This is the fixed front half of a right-hand telescoping rail under a switch chassis. Datum: front post's outer face, its hole column, and the middle of the 2U (heights ±). All in mm.

- Post, 2 thick: M6 at ±6.35 and ±22.225; 9.5 square holes at ±38.1; inner edge, rounded 1, 7.55 inboard.
- Chassis: underside at −43.35, 600 deep. Guide its side 9.5 inboard; it may stand 6.1 off. It presses 736 N down, and 250 N outward at its rear.
- Slider, drawn rearward on your outboard side: 5.8 inboard to 4.2 outboard, top at +40.25, play 0.4. It lifts your rear end with 450 N. Stop its catch edge (4.4 to 5.9 outboard, up to +29.7) 340.5 behind datum.
- Guide strip: seat 6.0 inboard; fourteen countersunk M3 at −38.85, pitch 42, first 49.5 behind.

End within 627 behind datum: with the posts at their closest, 640 over their outer faces, the slider bends inboard there. Dry room; 8,000 a year.

One folded sheet can do all of this: a ledge inward at the foot, a web, and a hook outward over the slider. I use 1.5 mm S355MC, zinc plated, because the hook's open rear edge takes the 450 N and the side load together; that spot needs testing. At 1.5 mm the neck clears the post's edge by 0.45 mm.

The ledge is 17 mm wide. Less the 2 mm emboss and the 6.1 mm gap, 8.9 mm still bears. Loaded at its tip it sees 736 × 15.8 / (580 × 1.5² / 6) = 53 MPa.

The emboss guides the chassis past the screw heads and stiffens the web. A tab 8 mm wide drops 7.5 mm from the hook's edge and overlaps the slider's catch by 6 mm.

Turret punch and brake suit the long emboss and folds without a large die. The screw holes are drilled after bending, since their countersinks end 0.5 mm from the ledge's bend.

The part in CadQuery (millimetres):

```python
"""Right channel.

+x runs to the rack's front, +y outboard, +z up. The origin is at the rear end, on the web's chassis side and the ledge's underside; the brief's datum is at (625.5, 7.5, 44.85).
"""

from math import radians, tan
import cadquery as cq

SHEET_T = 1.5
CORNER_R = 1
BEND_R = 1.2  # inside
RACK_U = 44.45
RACK_GAP = 0.4  # that each unit leaves to its U line
RACK_HOLES = (-22.225, -6.35, 6.35, 22.225)
RACK_HOLE_D = 7.5
RACK_HOLE_Y = 7.5  # with the holes 465.1 apart, necks and embosses leave 446.1 for a chassis of 444.5, and the necks take 449.1 of the 450 between the posts
END_LENGTH = 16  # from the flange's outer face to the web
END_LAND = 1.5  # flat between joggle and web
CHANNEL_JOGGLE = 16  # degrees; shallow enough to lie across the brake's die
NECK_HEIGHT = 80
FLANGE_HEIGHT = 76.5
FLANGE_STEP_Y = 1.5
FLANGE_TIP_Y = 14.5
FLANGE_CORNER_R = 2
LOCATOR_SPAN = 85.2  # over both tabs; the square holes span 85.7
LOCATOR_WIDTH = 8.5
LOCATOR_LENGTH = 7
CHANNEL_LENGTH = 627
RAIL_HEIGHT = 87
FOLD_LENGTH = 606  # ledge, hook and guide strip
RELIEF_WIDTH = 4  # notch where the hook ends
RELIEF_DEPTH = 6
LEDGE_WIDTH = 17
LEDGE_CORNER_R = 13
HOOK_EDGE_Z = 76
STOP_X = 281
STOP_WIDTH = 8
STOP_DROP = 7.5  # long enough to meet the catch clear of its corner
STOP_CORNER_R = 1.5
EMBOSS_BLEND = 1  # on outside edges; inside ones are left sharp
CHANNEL_EMBOSS_HEIGHT = 2
CHANNEL_EMBOSS_WIDTH = 45
CHANNEL_EMBOSS_LENGTH = 546
PLAY = 0.4  # in the track, sideways and upward
HEM_R = 3.5  # makes the slider 10 deep, for 250 N sideways when it is drawn right out
SCREW_COUNT = 14
SCREW_PITCH = 42
SCREW_Z = 6
COUNTERSINK_D = 5.6  # clear of the ledge's bend; its tool of 6 passes 1.5 over the ledge
CLEARANCE_D = 3.6  # leaves a land of a third of the sheet
RACK_Z = RACK_U + RACK_GAP  # the line between the flange's two units
NECK_Y = -CHANNEL_EMBOSS_HEIGHT  # inner face, level with the emboss
SCREW_XS = [FOLD_LENGTH / 2 + (i - (SCREW_COUNT - 1) / 2) * SCREW_PITCH for i in range(SCREW_COUNT)]
TRACK_WIDTH = 2 * (HEM_R + SHEET_T) + PLAY
LIP_Y = SHEET_T + TRACK_WIDTH
LOCATOR_BEND = (LOCATOR_SPAN - FLANGE_HEIGHT) / 2  # outside radius


def edges_at(piece, points):
    """The edges whose middles lie at these points."""
    edges = piece.edges().vals()
    return piece.newObject([min(edges, key=lambda edge: (edge.Center() - cq.Vector(*point)).Length) for point in points])


def emboss(length, width, height, raised):
    """Round-ended panel with walls at 45 degrees: the raised side is rounded at its crest, the hollow side at its mouth."""
    base = cq.Workplane("XY").slot2D(length + 2 * EMBOSS_BLEND, width + 2 * EMBOSS_BLEND).extrude(-EMBOSS_BLEND)
    panel = cq.Workplane("XY").slot2D(length, width).extrude(height, taper=45).union(base)
    if raised:
        return panel.faces(">Z").edges().fillet(EMBOSS_BLEND)
    mouth = panel.faces("|Z").filter(lambda face: len(face.innerWires()) > 0).val()
    return panel.newObject(mouth.innerWires()[0].Edges()).fillet(EMBOSS_BLEND)


def rack_end(web_y, joggle):
    """Neck that passes the post's inner edge, and flange that lies on the post's outer face; z = 0 between the two units."""
    t = SHEET_T
    half = t / 2
    # Joggle's corners on the sheet's centre line, and their shift on its faces
    upper = END_LENGTH - END_LAND - (BEND_R + half) * tan(radians(joggle / 2))
    lower = upper - (web_y - NECK_Y) / tan(radians(joggle))
    shift = half * tan(radians(joggle / 2))
    inside = [(upper + shift, web_y), (lower - shift, NECK_Y + t), (t, NECK_Y + t)]
    outside = [(upper - shift, web_y + t), (lower + shift, NECK_Y), (0, NECK_Y)]
    end = (
        cq.Workplane("XY")
        .polyline([
            (END_LENGTH, web_y + t), outside[0], inside[1], inside[2], (t, FLANGE_STEP_Y),
            (0, FLANGE_STEP_Y), outside[2], outside[1], inside[0], (END_LENGTH, web_y),
        ])
        .close()
        .extrude(NECK_HEIGHT / 2, both=True)
    )
    end = edges_at(end, [(x, y, 0) for x, y in inside]).fillet(BEND_R)
    end = edges_at(end, [(x, y, 0) for x, y in outside]).fillet(BEND_R + t)
    # The flange steps in to free the tabs' bends, and has the rack holes
    flange = (
        cq.Workplane("YZ", origin=(0, FLANGE_STEP_Y, 0))
        .rect(FLANGE_TIP_Y - FLANGE_STEP_Y, FLANGE_HEIGHT, centered=(False, True))
        .extrude(t)
        .edges("|X and >Y")
        .fillet(FLANGE_CORNER_R)
    )
    holes = cq.Workplane("YZ").pushPoints([(RACK_HOLE_Y, z) for z in RACK_HOLES]).circle(RACK_HOLE_D / 2).extrude(t)
    # Locating tabs, bent toward the post
    tabs = (
        cq.Workplane("XZ", origin=(0, RACK_HOLE_Y, 0))
        .moveTo(LOCATOR_LENGTH, LOCATOR_SPAN / 2)
        .lineTo(LOCATOR_BEND, LOCATOR_SPAN / 2)
        .tangentArcPoint((0, FLANGE_HEIGHT / 2), relative=False)
        .lineTo(0, FLANGE_HEIGHT / 2 - t)
        .lineTo(t, FLANGE_HEIGHT / 2 - t)
        .lineTo(t, FLANGE_HEIGHT / 2)
        .tangentArcPoint((LOCATOR_BEND, LOCATOR_SPAN / 2 - t), relative=False)
        .lineTo(LOCATOR_LENGTH, LOCATOR_SPAN / 2 - t)
        .close()
        .extrude(LOCATOR_WIDTH / 2, both=True)
        .edges("|Z and >X")
        .fillet(CORNER_R)
    )
    return end.union(flange.cut(holes)).union(tabs).union(tabs.mirror("XY"))


t = SHEET_T
hem_z = RAIL_HEIGHT - t - TRACK_WIDTH / 2  # centre of the hook's fold

# Ledge, web and hook
channel = (
    cq.Workplane("YZ")
    .moveTo(-LEDGE_WIDTH, 0)
    .lineTo(-BEND_R, 0)
    .tangentArcPoint((t, t + BEND_R), relative=False)
    .lineTo(t, hem_z)
    .tangentArcPoint((LIP_Y, hem_z), relative=False)
    .lineTo(LIP_Y, HOOK_EDGE_Z)
    .lineTo(LIP_Y + t, HOOK_EDGE_Z)
    .lineTo(LIP_Y + t, hem_z)
    .tangentArcPoint((0, hem_z), relative=False)
    .lineTo(0, t + BEND_R)
    .tangentArcPoint((-BEND_R, t), relative=False)
    .lineTo(-LEDGE_WIDTH, t)
    .close()
    .extrude(FOLD_LENGTH)
)
channel = edges_at(channel, [(0, -LEDGE_WIDTH, t / 2)]).fillet(LEDGE_CORNER_R)

# Stop tab under the hook
stop = (
    cq.Workplane("XZ", origin=(STOP_X, LIP_Y, HOOK_EDGE_Z - STOP_DROP))
    .rect(STOP_WIDTH, STOP_DROP + STOP_CORNER_R, centered=(True, False))
    .extrude(-t)
    .edges("|Y")
    .fillet(STOP_CORNER_R)
)

# Web on to the front end, with a relief where the hook stops
relief = (
    cq.Workplane("XZ", origin=(FOLD_LENGTH + RELIEF_WIDTH / 2, 0, RACK_Z + NECK_HEIGHT / 2))
    .rect(RELIEF_WIDTH, 2 * RELIEF_DEPTH)
    .extrude(-t)
    .edges("|Y")
    .fillet(CORNER_R)
)
web = (
    cq.Workplane("XZ", origin=(FOLD_LENGTH, 0, RACK_Z))
    .rect(CHANNEL_LENGTH - END_LENGTH - FOLD_LENGTH, NECK_HEIGHT, centered=(False, True))
    .extrude(-t)
    .cut(relief)
)
front = rack_end(0, CHANNEL_JOGGLE).mirror("YZ").translate((CHANNEL_LENGTH, 0, RACK_Z))
channel = channel.union(stop).union(web).union(front)

corners = [(x, LIP_Y + t / 2, HOOK_EDGE_Z) for x in (0, STOP_X - STOP_WIDTH / 2, STOP_X + STOP_WIDTH / 2, FOLD_LENGTH)]
corners += [(FOLD_LENGTH + RELIEF_WIDTH, t / 2, RACK_Z + NECK_HEIGHT / 2), (FOLD_LENGTH, t / 2, RACK_Z - NECK_HEIGHT / 2)]
channel = edges_at(channel, [*corners, (FOLD_LENGTH, -LEDGE_WIDTH, t / 2)]).fillet(CORNER_R)

# Emboss, toward the chassis
crest, hollow = [
    emboss(CHANNEL_EMBOSS_LENGTH, CHANNEL_EMBOSS_WIDTH, CHANNEL_EMBOSS_HEIGHT, raised)
    .rotate((0, 0, 0), (1, 0, 0), 90)
    .translate((FOLD_LENGTH / 2, y, RAIL_HEIGHT / 2))
    for y, raised in ((0, True), (t, False))
]
channel = channel.union(crest).cut(hollow)

# Screw holes
channel = (
    channel.copyWorkplane(cq.Workplane("XZ"))
    .pushPoints([(x, SCREW_Z) for x in SCREW_XS])
    .cskHole(CLEARANCE_D, COUNTERSINK_D, 90)
)

result = channel
```
